At a robot's elbow, a hollow body carries the forearm on the joint's gear and shelters the cables between them. From the centre of the gear's output face, 112 mm across, there are a recess of 40 x 3 mm, eight M10 threads on a 78 mm circle, and an 8 mm dowel 49 mm out that stands 10.5 mm proud. The forearm's tube, 82 mm across, lies square to the axis, 70 mm above the face, and ends 20 mm beyond the axis. Its socket, 93 mm outside, is welded to this body. Two cables, 7 and 5 mm thick, come up the middle and turn into the tube's end. A sealed cover with a lip for a 96 mm bore closes the far side. The gear's peak is 1,534 N m. Outdoors, hosed down; 30 a year.

It is a cup with a hole in its side. I turn it from 6061-T6 bar, which welds well, and mill the opening. Its outside is 112 mm, like the gear's output, and the cover's 96 mm bore leaves an 8 mm wall, enough for the weld and for four M4 threads in the rim.

The floor is 14 mm thick under the M10 heads. A spigot of 39.96 mm centres it in the gear's recess, and a blind hole takes the dowel. Through the middle goes a 25 mm cable hole. Its edge inside the cup is rounded to 2 mm: the cables bend over it and twist with the elbow, and a sharp edge would chafe them.

The side opening is 84 mm, so the 82 mm tube passes freely. The body is 126 mm long, which puts the tube's upper edge 15 mm below the rim. Behind the tube's end 28 mm remain to the far wall, where the cables bend. A threaded M12 hole on that side takes a vent, since the telescope pumps air. On the bare round wall the vent would leak when hosed: its 17 mm flange seals on a flat, and the wall falls away 0.65 mm at the flange's edge. So a flat 18 mm across and 0.8 mm deep is milled round the hole, which leaves 7.2 mm of wall for the thread. It is anodised with its socket on.

The part in build123d (millimetres):

```python
"""Elbow barrel."""

import math
from collections import namedtuple
from build123d import *

PITCH = {3: 0.5, 4: 0.7, 5: 0.8, 6: 1.0, 8: 1.25, 10: 1.5, 12: 1.75}
CLEAR = {3: 3.4, 4: 4.5, 5: 5.5, 6: 6.6, 8: 9.0, 10: 11.0, 12: 13.5}
LEAD_IN = 0.5
Drive = namedtuple("Drive", "size case output length case_circle case_screw case_count out_circle out_screw out_count dowel wave stator gap stack grip brake")
ARM_DRIVE = Drive(50, 170, 112, 96, 150, 8, 16, 78, 10, 8, 49, 19, 130, 96, 20, 14, 112)  # shoulder and elbow
OUTPUT_DOWEL = 8
PILOT_D = 40
BARREL_D = 112
BARREL_BORE = 96
BARREL_LENGTH = 126
FOREARM_LEVEL = 70
OUTER_SEAT = 82


def polar(radius, angle, centre=(0, 0)):
    return centre[0] + radius * math.cos(math.radians(angle)), centre[1] + radius * math.sin(math.radians(angle))


def on_circle(diameter, count, start=0):
    return [polar(diameter / 2, start + 360 * k / count) for k in range(count)]


def half_section(*steps):
    """The half section of a round piece through points (diameter, z); a third number is a chamfer there."""
    plain, points = [Vector(s[0] / 2, 0, s[1]) for s in steps], []
    for k, step in enumerate(steps):
        near = (plain[k - 1], plain[(k + 1) % len(steps)])
        points += [plain[k] + (n - plain[k]).normalized() * step[2] for n in near] if len(step) > 2 else [plain[k]]
    return Face(Wire.make_polygon(points))


def facing(way, points):
    """Places for holes and screws: z points out of the work."""
    return [Plane(origin=point, z_dir=way).location for point in points]


def above(z, points):
    return facing((0, 0, 1), [(*p, z) for p in points])


def below(z, points):
    return facing((0, 0, -1), [(*p, z) for p in points])


def around(diameter, z, count=4, start=0):
    return [Rot(0, 0, start + 360 * k / count) * Pos(diameter / 2, 0, z) * Rot(0, 90, 0) * Rot(0, 0, 45) for k in range(count)]


def cut_round(places, *steps):
    with Locations(*places):
        add(Solid.revolve(half_section(*steps), 360, Axis.Z), mode=Mode.SUBTRACT)


def hole(places, diameter, depth):
    cut_round(places, (0, 0), (diameter, 0), (diameter, -depth), (0, -depth))


def tapped(places, size, engaged):
    """A blind thread for a screw that goes in so far, with the tap drill's hole under it."""
    thread, core = engaged + 2 * PITCH[size], round(size - PITCH[size], 1)
    cut_round(places, (0, 0), (size, 0), (size, -thread), (core, -thread), (core, -thread - 2 * PITCH[size]), (0, -thread - 2 * PITCH[size]))


def output_points(drive):
    return on_circle(drive.out_circle, drive.out_count, 180 / drive.out_count)


def output_dowel(drive):
    return [polar(drive.dowel, 45)]


BARREL_FLOOR = 14
CAP_SCREWS = on_circle((BARREL_D + BARREL_BORE) / 2, 4, 45)
BREATHER = around(BARREL_D, 30, 1, 180)

with BuildPart() as barrel:
    revolve(half_section(
        (25, -2.5), (PILOT_D - 0.04, -2.5, LEAD_IN), (PILOT_D - 0.04, 0), (BARREL_D, 0, LEAD_IN), (BARREL_D, BARREL_LENGTH, LEAD_IN),
        (BARREL_BORE, BARREL_LENGTH, LEAD_IN), (BARREL_BORE, BARREL_FLOOR), (25, BARREL_FLOOR)), Axis.Z)
    fillet(barrel.edges().filter_by(GeomType.CIRCLE).group_by(SortBy.RADIUS)[0].sort_by(Axis.Z)[-1], 2)  # the cables bend over this edge
    hole(below(0, output_points(ARM_DRIVE)), CLEAR[ARM_DRIVE.out_screw], BARREL_FLOOR)
    hole(below(0, output_dowel(ARM_DRIVE)), OUTPUT_DOWEL + 0.1, 11)
    hole(around(BARREL_D, FOREARM_LEVEL, 1), OUTER_SEAT + 2, 36)
    hole(BREATHER, 18, 0.8)  # flat for the vent's flange
    hole(BREATHER, 12, 9)  # M12 x 1.5
    tapped(above(BARREL_LENGTH, CAP_SCREWS), 4, 9)

result = barrel.part
```
